A switchgear cabinet has two front posts of folded sheet. This part joins them at the top and closes the front of a wiring duct above the instrument door. Heights are from the floor, depths from the posts' front face.

- The posts' inner faces stand 656 mm apart. Each has two 6.3 mm holes, 17 mm deep, at heights 2,215 and 2,260, for 6 mm rivets that grip 4 mm in all; the posts are 2 mm thick.
- A flat lid lies on top, with its underside at 2,280.
- The door's upper edge is at 2,212. The part must reach at least 10 mm below it.
- The sheets behind begin 30 mm back.
- It keeps the posts square while the cabinet is lifted, and is seen when the door is open.
- Indoors; 1,500 a year, with no money for press tools.

The part is a shallow tray, cut by laser from 2 mm DC01, folded and powder coated. Laser and brake need no tool of their own at 1,500 a year.

It is 656 mm long, so its end flanges lie flat on the posts, and 2 mm thick, so that two sheets make up the rivets' 4 mm grip. It runs from 2,195 to 2,280: 17 mm below the door's edge at the bottom, and up to the lid at the top.

All four edges are folded back 30 mm, as far as the sheets behind allow. The end flanges take two rivets each, 45 mm apart, which resist the posts' leaning. The top flange carries the lid, and both long flanges stiffen the face. Small ears close the corners to a gap of 0.57 mm, 0.4 mm each way, so nothing has to be welded. The holes are 6.3 mm, like those in the posts.

The model, in CadQuery:

```python
"""Top rail."""

import cadquery as cq

PAINTED_RIVET_HOLE = 6.3
T, LIP, CORNER_GAP = 2, 30, 0.4
LIP_BOLT = 17  # from the front face to the rivets in the end flanges
HEIGHT = 2300
FLAP_HEIGHT = 20
TOP = HEIGHT - FLAP_HEIGHT
OPENING = 328
LOW, HIGH = 2195, TOP
MIDDLE = (LOW + HIGH) / 2


def channel(plane, half, reach):
    """A web with two bent lips, half wide each way, its bends running reach each way; ears close the corners."""
    return (
        cq.Workplane(plane, origin=(0, 0, MIDDLE))
        .moveTo(-half, LIP)
        .lineTo(-half, 2 * T)
        .tangentArcPoint((-half + 2 * T, 0), relative=False)
        .lineTo(half - 2 * T, 0)
        .tangentArcPoint((half, 2 * T), relative=False)
        .lineTo(half, LIP)
        .lineTo(half - T, LIP)
        .lineTo(half - T, 2 * T)
        .tangentArcPoint((half - 2 * T, T), relative=False)
        .lineTo(-half + 2 * T, T)
        .tangentArcPoint((-half + T, 2 * T), relative=False)
        .close()
        .extrude(reach, both=True)
        # ears
        .pushPoints([(side * (half - T / 2), (LIP + 2 * T) / 2) for side in (-1, 1)])
        .rect(T, LIP - 2 * T)
        .extrude(reach + T - CORNER_GAP, both=True)
    )


half_height = (HIGH - LOW) / 2
rail = channel("ZY", half_height, OPENING - 2 * T).union(channel("XY", OPENING, half_height - 2 * T))

rivet_holes = (
    cq.Workplane("YZ")
    .pushPoints([(LIP_BOLT, LOW + 20), (LIP_BOLT, HIGH - 20)])
    .circle(PAINTED_RIVET_HOLE / 2)
    .extrude(OPENING + 1, both=True)
)

result = rail.cut(rivet_holes)
```
